The landing skids of a field drone are open tubes, each end covered by a soft foam sleeve. Mud gets into the tube, and the sleeve can creep off. One part should stop both.

- Tube: 20 mm outside, 18 mm bore, cut square, free inside for at least 150 mm.
- Sleeve: 38 mm outside, its end flush with the tube's end.
- The ground lies 19 mm below the tube's axis. The foam should touch it first.
- The end is scuffed when the machine lands while drifting, or is slid into a van.
- Wet soil, crop chemicals, sun.
- It goes on by hand and must not shake out.
- Yearly need: 1,600, four to each drone.

Scuffing and a push fit both ask for rubber, so the cap is pressed in EPDM, with a split ring in the mould to form its barbs.

The plug is 18.3 mm across in an 18 mm bore. Two barbs of 19 mm grip harder, and slope gently toward the tip so that the cap goes in more easily than it comes out. The plug is 14 mm long and narrows at its end to find the tube. It is hollow, with a wall of about 3 mm, so the barbs can give way as they enter.

The head is 37 mm across where it meets the foam, which covers nearly all of the sleeve's end and blocks its way off the tube. Its radius of 18.5 mm keeps it half a millimetre above the ground until the foam is squeezed. It is 5 mm thick, with a 3 mm rounded edge for sliding.

The model, in CadQuery:

```python
"""Skid cap. Its plug grips the skid's bore with two barbs."""

import cadquery as cq

LEG_D = 20
LEG_WALL = 1
FOAM_D = 38

plug = LEG_D / 2 - LEG_WALL + 0.15
barbs = [p for z in (-3, -7) for p in ((plug, z), (plug + 0.35, z - 0.5), (plug, z - 3))]

result = (
    cq.Workplane("XZ")
    .polyline([
        (0, 5),
        (FOAM_D / 2 - 1, 5),
        (FOAM_D / 2 - 0.5, 0),
        (plug, 0),
        *barbs,
        (plug - 1, -14),
        (plug - 3, -14),
        (plug - 3.5, 1),
        (0, 1),
    ])
    .close()
    .revolve(360, (0, 0), (0, 1))
    .edges(">Z")
    .fillet(3)
)
```
